Hirers in gloves will fit and remove this nut without tools. It clamps a carbon propeller on a counter-clockwise drone rotor, on a right-hand M6 stud that stands 7.7 mm above the propeller's hub.

The hub's top is solid, flat and 32 mm across. It has 24 dimples, 1.4 mm wide, on a 20 mm circle. A bought ball detent, threaded M3 and 7 mm long, is to click into them so that vibration can't turn the nut; the nut carries it. Pins elsewhere take the rotor's torque. Thrust pulls the hub up against the nut with up to 41 N. Expect about 1 N m from a gloved hand, and rain and grit. We need 240 a year.

A gloved hand needs diameter, so the nut is 28 mm across and 9 mm high. Aluminium 6061-T6 keeps it light on a spinning shaft, and anodising suits wet work. A smooth rim would fail the glove: 1 N m takes 71 N at 14 mm radius, which at a wet friction of 0.2 means a pinch of about 180 N, more than most hands can give. So the rim has twelve evenly spaced flutes, 4.2 mm wide and 1 mm deep, from a 6 mm cutter. At half their depth the flanks stand at about 37 degrees to the rim, and there the same friction holds 1.12 times the pinch. If only a third of the pinch lands on flanks, the average is 0.51, and about 70 N is enough, which most hands can give. A rib lies beside the M3 hole, where a flute would leave only 1.5 mm of wall.

The whole underside bears on the laminate hub, which spreads the clamping force. With friction of 0.2 at about 10 mm radius, and the thread's share, 1 N m gives roughly 370 N, nine times the peak thrust.

An M3 hole runs right through, 10 mm from the axis, above the circle of dimples. The 7 mm detent screws in from the top, is set for depth there, and stays below the surface. Each click is 15 degrees. A recess 11 mm wide and 1.5 mm deep in the top surrounds the stud's end, so that it doesn't stand proud under the hand. This leaves 7.5 mm of M6 thread, at least 5.5 mm of it at full depth between the lead-ins at its two ends. The stud enters from below, where a gloved hand could easily cross a thread without a lead-in, so the underside has a 90-degree countersink, 7 mm across. The top edge is bevelled 1.5 mm.

The part in FreeCAD (millimetres):

```python
"""Propeller nut."""

import FreeCAD as App
import Part
from FreeCAD import Vector

LEAD_IN = 0.5
STUD_D = 6
DETENT_CIRCLE = 20
NUT_D = 28
NUT_H = 9
NUT_RECESS = (11, 1.5)
NUT_FLUTES = (12, 6, 1)  # count, cutter's diameter and depth: grip for a wet glove
UP = Vector(0, 0, 1)


def turned(profile):
    """Revolves (radius, z) points about z."""
    points = [Vector(r, 0, z) for r, z in profile]
    face = Part.Face(Part.makePolygon(points + points[:1]))
    return face.revolve(Vector(0, 0, 0), UP, 360)


NUT_PROFILE = [(NUT_D / 2, 0), (NUT_D / 2, NUT_H - 1.5), (NUT_D / 2 - 1.5, NUT_H)]

recess_d, recess_depth = NUT_RECESS
seat_z = NUT_H - recess_depth
nut = turned([
    (STUD_D / 2 + LEAD_IN, 0),  # the stud enters here
    *NUT_PROFILE,
    (recess_d / 2, NUT_H),
    (recess_d / 2, seat_z),
    (STUD_D / 2 + LEAD_IN, seat_z),
    (STUD_D / 2, seat_z - LEAD_IN),
    (STUD_D / 2, LEAD_IN),
])

count, cutter, depth = NUT_FLUTES
start = 180 / count  # a rib lies beside the detent's hole
nut = nut.rotated(Vector(0, 0, 0), UP, start)  # puts the seam in a flute, so that every rib stays one face
flute = Part.makeCylinder(cutter / 2, NUT_H, Vector(NUT_D / 2 - depth + cutter / 2, 0, 0))
tools = [flute.rotated(Vector(0, 0, 0), UP, start + 360 * k / count) for k in range(count)]
tools.append(Part.makeCylinder(3 / 2, NUT_H, Vector(0, DETENT_CIRCLE / 2, 0)))  # for its detent

result = nut.cut(tools)
Part.show(result)
```
